Three 6 mm steel balls lock a tool to a robot when this sliding cam pushes them outward. Distances are from the cam's rear end.

- Guide: bore 9.5 H7. An O-ring rubs the cam up to 11.5 mm from the rear end, so it must be round and smooth that far.
- Ball plane: at 21.7 mm when withdrawn, 15.3 mm when locked, 14.2 mm at the front stop.
- Ball centres off the centre line: under 5.2 mm withdrawn, 7.0 mm locked, with 0.2 mm either way for wear.
- Force: 198 N from the piston at 4.9 bar must give at least 180 N outward on each ball. Supply may reach 7 bar.
- If the air fails, the balls must stop driving the cam back before they release the tool.
- Piston: receives the rear end 1 mm deep; joined by an M3 screw from behind, reaching 5.7 mm in. The cam must be held against turning from the front.
- Length: 20 mm at most. Greased at services only.

The outward force sets the cone. Each ball gets 198 / 3 = 66 N, and at a friction coefficient of 0.08 a 15° cone makes 66 / tan 19.6° = 185 N of it.

A cone that steep can be driven back, so ahead of it lies a cylindrical land of 7.1 mm, where the balls push only inward. A rounded ridge of 7.4 mm then bars the way to release. Beyond the ridge, a 45° lead throws the balls out in a short stroke.

The stem is 9.46 mm across and stays cylindrical to 12.2 mm, past the O-ring's reach. The whole cam is 19.6 mm long.

I estimate 4.6 GPa under each ball at 4.9 bar and 5.3 GPa at 7 bar. That calls for bearing steel 100Cr6, induction hardened after turning, tapping and broaching. One dressed wheel then grinds stem, cone, land and ridge together, so they stay true to each other. A hexagon in the nose takes a 2.5 mm key while the screw is tightened.

CAD program (OpenSCAD, mm):

```openscad
// Cam.

$fn = 96;
eps = 0.01;

EDGE = 0.2; // edge break
LEAD = 0.3; // lead-in of seats and spigots
DRILL_POINT = 140;
PITCH = 0.5; // ISO 261 coarse thread, M3
STEM_PLAY = 0.04; // off the stem; the guide (boss) is pressed into its seat, which takes up to half of it back
BOSS_BORE = 9.5;
CAM_SCREW_M = 3;
STEM_D = BOSS_BORE - STEM_PLAY;
LAND_D = 7.1;
// top of the ridge, and its radius
CREST_D = 7.4;
CREST_Z = 18.3;
RIDGE_R = 1;
LEAD_ANGLE = 45;
LOCK_CONE_ANGLE = 15;
// from the crest back to the locking cone, and on to the nose
HOLD_L = 1.7;
NOSE_L = 1.3;
CAM_THREAD_L = 6.5;
CAM_DRILL_L = 8.5;
// a 2.5 key holds the cam while its screw is tightened
CAM_HEX = 2.55;
CAM_HEX_L = 2;
CAM_HEX_DRILL_D = 2.6;
CAM_HEX_DRILL_L = 3;
CAM_L = CREST_Z + NOSE_L;
RIDGE_STEPS = 24; // segments along the ridge

function point_length(d) = d / 2 / tan(DRILL_POINT / 2);

// A stepped hole, sunk from z = 0 down. steps: [diameter, depth], widest first; mouth: diameter of its 90 degree countersink.
module hole(steps, mouth) {
    last = steps[len(steps) - 1];
    m = is_undef(mouth) ? steps[0][0] : mouth;
    rotate_extrude()
        polygon([
            [0, eps],
            [m / 2 + eps, eps],
            for (i = [0 : len(steps) - 1])
                let (top = i == 0 ? (m - steps[0][0]) / 2 : steps[i - 1][1])
                    each [[steps[i][0] / 2, -top], [steps[i][0] / 2, -steps[i][1]]],
            [0, -last[1] - point_length(last[0])]
        ]);
}

// [radius, height] of the place where the ridge slopes at that angle; it falls toward the nose at positive ones.
function on_ridge(angle) =
    [CREST_D / 2 - RIDGE_R + RIDGE_R * cos(angle), CREST_Z + RIDGE_R * sin(angle)];

module cam_section() {
    cone_foot = [LAND_D / 2, CREST_Z - HOLD_L];
    cone_top = [STEM_D / 2, cone_foot[1] - (STEM_D - LAND_D) / 2 / tan(LOCK_CONE_ANGLE)];
    foot_angle = -acos(1 - (CREST_D - LAND_D) / 2 / RIDGE_R);
    ridge_end = on_ridge(LEAD_ANGLE);
    nose = [ridge_end[0] - (CAM_L - ridge_end[1]) * tan(LEAD_ANGLE), CAM_L];

    polygon([
        [0, 0],
        [STEM_D / 2 - LEAD, 0],
        [STEM_D / 2, LEAD],
        cone_top,
        cone_foot,
        for (i = [0 : RIDGE_STEPS])
            on_ridge(foot_angle + (LEAD_ANGLE - foot_angle) * i / RIDGE_STEPS),
        nose,
        [0, CAM_L]
    ]);
}

module cam() {
    difference() {
        rotate_extrude() cam_section();

        mirror([0, 0, 1])
            hole([[CAM_SCREW_M, CAM_THREAD_L], [CAM_SCREW_M - PITCH, CAM_DRILL_L]],
                 mouth = CAM_SCREW_M + 2 * EDGE);

        translate([0, 0, CAM_L])
            hole([[CAM_HEX_DRILL_D, CAM_HEX_DRILL_L]]);

        translate([0, 0, CAM_L - CAM_HEX_L])
            cylinder(r = CAM_HEX / 2 / cos(30), h = CAM_HEX_L + eps, $fn = 6);
    }
}

cam();
```
